Housing of a pneumatic two-jaw gripper. Datum: centre of the bottom face; x is the opening direction, z up.

- Two pistons, 19.85 mm, lie back to back along x at z = 19.3. Inner ends rest at x = ±0.8; travel 5.3 mm. Their 20 mm seals run from 2.2 to 10.3 mm off centre.
- Two jaws, 12 mm thick, turn on 4 x 20 dowels along y at x = ±9, z = 36. Their tails enter the cylinders' outer ends, staying beyond x = ±12 between z = 22 and 30.8.
- A 2 mm plate, 26.8 x 12.6, covers the dowels; M3 screw at z = 31.7.
- Below: flange 35 x 25, M3 screws at (±14, ±9), central air pilot 9.9 mm, 1.4 high, whose O-ring needs a floor at z = 1.5.
- Brackets: M5 at x = ±8.5, z = 5.5.
- Top below z = 55.
- 8 bar; 430 N outward per pivot.
- 1,500 a year; no casting tools.

The part is a pressure vessel with a slot through it, so I start with what must stay closed. Two 20 mm bores from the sides leave a 1.6 mm web as the pistons' stop. A 12.2 mm slot admits the jaws, but a bridge out to x = ±12 roofs the seals' run. Over that run its thinnest 1.5 mm sees 0.8 × 12.2² / 8 / 0.375 = 40 MPa, which 6061-T6 carries easily.

Beyond the bridge the bore's roof is relieved by 0.6 mm, with a 20° run-out that leads the seal lip in. One 2.5 mm drilling from below cuts through the web and feeds both cylinders.

Without casting tools, it is milled from flat bar, then clear anodised. The dowel holes are reamed to 3.98 mm in both cheeks for a press fit, with 2.5 mm holes behind for driving the dowels out. A third M5 thread in the front is blind and stops 1.2 mm short of the air feed.

The part in CadQuery (millimetres):

```python
"""Body."""

from math import asin, cos, radians, sin, tan
import cadquery as cq

M3 = 3
M3_DRILL = 2.5
M5 = 5
M5_DRILL = 4.2
DRILL_POINT = 140
EDGE_BREAK = 0.3
M3_MOUTH, M5_MOUTH = 0.1, 0.15  # chamfers beyond the major diameter
BODY_W, BODY_D, BODY_H = 35, 25, 51
CROWN_R = 14
SHOULDER_H, SHOULDER_R = 44.5, 12
STEP = 3  # the crown stands back from each broad face
EDGE_R, ROOT_R = 2, 1
BORE_D, BORE_Z, BORE_CHAMFER = 20, 19.3, 0.5
WEB = 1.6  # wall between the two cylinders and the pistons' open stop
SLOT_W = 12.2  # leaves the jaws 0.15 of side play after anodising
BRIDGE_X, BRIDGE_Z = 12, 30.8  # the slot's floor: it roofs the seals' whole run
ROOF_D, ROOF_LIFT = 18.6, 0.6  # under the slot the bore's roof is relieved, so that the seal's lip passes clear of the slot's edges
ROOF_LEAD = 20  # the relief runs out under the bridge at this angle, and leads the lip into the cylinder
ROOF_Z, ROOF_RUN = BORE_Z + (BORE_D - ROOF_D) / 2 + ROOF_LIFT, ROOF_LIFT / tan(radians(ROOF_LEAD))
PIVOT_X, PIVOT_Z = 9, 36  # under the cover
PIN_L = 20
PIN_END_PLAY = 0.2
PIN_HOLE = 3.98  # reamed H7: the m6 dowel is 0.01 to 0.03 tight in both cheeks
PIN_DRILL, PIN_RUN_OUT, PUNCH_D = 3.8, 0.6, 2.5  # stepped rear hole to drive the dowel out
MOUNT_X, MOUNT_Z = 8.5, 5.5  # M5 mounting threads
MOUNT_THREAD = 8  # from both faces
MIDDLE_MOUNT_Z = 6
MIDDLE_MOUNT_DRILL = 9.3  # the middle one is blind, and ends short of the air feed
FEED_D, FEED_DEPTH = 2.5, 13  # cuts through the web into both cylinders
RECESS_D, RECESS_DEPTH = 10, 1.5  # takes the flange's pilot
BOLT_X, BOLT_Y = 14, 9
BOLT_THREAD = 7
BOLT_DRILL = 8.5
POCKET_TOP, POCKET_BOTTOM, POCKET_FOOT = 39.9, 27.1, 11.6  # the sides rise from the foot at 45 degrees
POCKET_TOP_R, POCKET_FOOT_R = 3.6, 6
COVER_T = 2  # deep enough for the countersunk head
POCKET_CHAMFER = 0.15
COVER_SCREW_Z = 31.7
COVER_THREAD, COVER_DRILL = 5.5, 6.5  # below the pocket's floor
ON_BASE = (True, True, False)
FRONT = cq.Plane(origin=(0, -BODY_D / 2, 0), xDir=(1, 0, 0), normal=(0, -1, 0))
POCKET_FLOOR = cq.Plane(origin=(0, COVER_T - BODY_D / 2, 0), xDir=(1, 0, 0), normal=(0, -1, 0))
REAR = cq.Plane(origin=(0, BODY_D / 2, 0), xDir=(-1, 0, 0), normal=(0, 1, 0))
BOTTOM = cq.Plane(origin=(0, 0, 0), xDir=(1, 0, 0), normal=(0, 0, -1))
PIVOTS = [(side * PIVOT_X, PIVOT_Z) for side in (1, -1)]
MOUNTS = [(side * MOUNT_X, MOUNT_Z) for side in (1, -1)]
BOLTS = [(x * BOLT_X, y * BOLT_Y) for x, y in ((1, 1), (-1, 1), (-1, -1), (1, -1))]
PIN_DEPTH = COVER_T + PIN_END_PLAY + PIN_L


def point_length(d):
    return d / 2 / tan(radians(DRILL_POINT / 2))


def turned(outline):
    """A solid of revolution about z, from its (radius, z) outline."""
    return cq.Workplane("XZ").polyline(outline).close().revolve(360, (0, 0), (0, 1))


def drilled(steps, mouth=EDGE_BREAK, point=True):
    """The room of a hole along -z: (diameter, depth) steps, a chamfered mouth, and the last drill's point."""
    r = steps[0][0] / 2
    outline, top = [(0, 0), (r + mouth, 0)], -mouth
    for d, depth in steps:
        outline += [(d / 2, top), (d / 2, -depth)]
        top = -depth
    outline.append((0, top - point * point_length(steps[-1][0])))
    return turned(outline)


def placed(room, plane, points=((0, 0),)):
    """Copies of a room at points of a plane."""
    shape = room.val()
    return cq.Workplane(plane).pushPoints(list(points)).eachpoint(lambda loc: shape.moved(loc), True)


def slab(height, radius, depth):
    """The body's arched outline at one depth, with its edges rounded."""
    return (
        cq.Workplane("XY")
        .box(BODY_W, depth, height, centered=ON_BASE)
        .edges("|Y and >Z")
        .fillet(radius)
        .faces("|Y")
        .edges("not <Z")
        .fillet(EDGE_R)
    )


def root_section(angle):
    """A section of the blend between shoulder and crown, at that angle round the shoulder's corner."""
    out = cq.Vector(cos(radians(angle)), 0, sin(radians(angle)))
    ball = cq.Vector(BODY_W / 2 - SHOULDER_R, 0, SHOULDER_H - SHOULDER_R) + out * (SHOULDER_R + ROOT_R)
    spoke = cq.Vector(ball.x - BODY_W / 2 + CROWN_R, 0, max(ball.z - BODY_H + CROWN_R, 0))
    lean = asin(max(spoke.Length - CROWN_R + EDGE_R, 0) / (EDGE_R + ROOT_R))
    up = spoke.normalized() * sin(lean) + cq.Vector(0, cos(lean), 0)
    ball = ball + cq.Vector(0, BODY_D / 2 - STEP - EDGE_R + (EDGE_R + ROOT_R) * cos(lean), 0)
    reach, buried, middle = ROOT_R + 0.01, ROOT_R + 0.4, (out + up).normalized()
    arc = cq.Edge.makeThreePointArc(ball - out * reach, ball - middle * reach, ball - up * reach)
    back = [ball - up * reach, ball - up * buried, ball - middle * (buried / middle.dot(out)), ball - out * buried, ball - out * reach]
    return cq.Wire.assembleEdges([arc, *(cq.Edge.makeLine(a, b) for a, b in zip(back, back[1:]))])


corner = cq.Solid.makeLoft([root_section(angle) for angle in range(6, 91, 4)])
straight = cq.Solid.extrudeLinear(root_section(90), [], cq.Vector(SHOULDER_R - BODY_W / 2, 0, 0))
blend = cq.Workplane(obj=corner).union(cq.Workplane(obj=straight)).mirror("YZ", union=True)

body = (
    slab(SHOULDER_H, SHOULDER_R, BODY_D)
    .union(slab(BODY_H, CROWN_R, BODY_D - 2 * STEP))
    .faces("<Z")
    .edges()
    .chamfer(EDGE_BREAK)
    .union(blend)
    .union(blend.mirror("XZ"))
)

# The two cylinders, and the slot that runs down into their mouths
bore = drilled([(BORE_D, (BODY_W - WEB) / 2)], BORE_CHAMFER, point=False)
relief = turned([
    (0, -2 * ROOF_RUN),
    (ROOF_D / 2 - 2 * ROOF_LIFT, -2 * ROOF_RUN),
    (ROOF_D / 2, 0),
    (ROOF_D / 2, BODY_W / 2),
    (0, BODY_W / 2),
])
for side in (1, -1):
    body = body.cut(placed(bore, cq.Plane(origin=(side * BODY_W / 2, 0, BORE_Z), xDir=(0, 1, 0), normal=(side, 0, 0))))
    body = body.cut(placed(relief, cq.Plane(origin=(side * BRIDGE_X, 0, ROOF_Z), xDir=(0, 1, 0), normal=(side, 0, 0))))
bridge = cq.Workplane("XY").box(2 * BRIDGE_X, SLOT_W, BRIDGE_Z, centered=ON_BASE)
slot = (
    cq.Workplane("XY", origin=(0, 0, BORE_Z))
    .box(2 * BODY_W, SLOT_W, BODY_H, centered=ON_BASE)
    .cut(bridge)
)
body = body.cut(slot)

# Cover pocket, with the dowel holes and the screw's thread in its floor
foot = POCKET_FOOT / 2
wide = foot + POCKET_TOP - POCKET_BOTTOM
pocket = (
    cq.Workplane(FRONT)
    .polyline([(-foot, POCKET_BOTTOM), (-wide, POCKET_TOP), (wide, POCKET_TOP), (foot, POCKET_BOTTOM)])
    .close()
    .extrude(-COVER_T)
    .edges("|Y and >Z")
    .fillet(POCKET_TOP_R)
    .edges("|Y and <Z")
    .fillet(POCKET_FOOT_R)
)
body = body.cut(pocket)
rim = body.faces("<Y").val().innerWires()[0].Edges()
body = body.newObject(rim).chamfer(POCKET_CHAMFER)
seat = PIN_DEPTH - COVER_T
dowel_hole = drilled([(PIN_HOLE, seat), (PIN_DRILL, seat + PIN_RUN_OUT)])
cover_thread = drilled([(M3, COVER_THREAD), (M3_DRILL, COVER_DRILL)], M3_MOUTH)
punch_hole = drilled([(PUNCH_D, BODY_D - PIN_DEPTH)])
body = (
    body.cut(placed(dowel_hole, POCKET_FLOOR, PIVOTS))
    .cut(placed(cover_thread, POCKET_FLOOR, [(0, COVER_SCREW_Z)]))
    .cut(placed(punch_hole, REAR, PIVOTS))
)

# Mounting threads
mount = drilled([(M5, MOUNT_THREAD), (M5_DRILL, BODY_D / 2)], M5_MOUTH)
middle_mount = drilled([(M5, MOUNT_THREAD), (M5_DRILL, MIDDLE_MOUNT_DRILL)], M5_MOUTH)
body = (
    body.cut(placed(mount, FRONT, MOUNTS))
    .cut(placed(mount, REAR, MOUNTS))
    .cut(placed(middle_mount, FRONT, [(0, MIDDLE_MOUNT_Z)]))
)

# Bottom face: pilot recess, air feed and flange threads
feed = drilled([(RECESS_D, RECESS_DEPTH), (FEED_D, FEED_DEPTH)])
bolt_thread = drilled([(M3, BOLT_THREAD), (M3_DRILL, BOLT_DRILL)], M3_MOUTH)
body = body.cut(placed(feed, BOTTOM)).cut(placed(bolt_thread, BOTTOM, BOLTS))

result = body
```
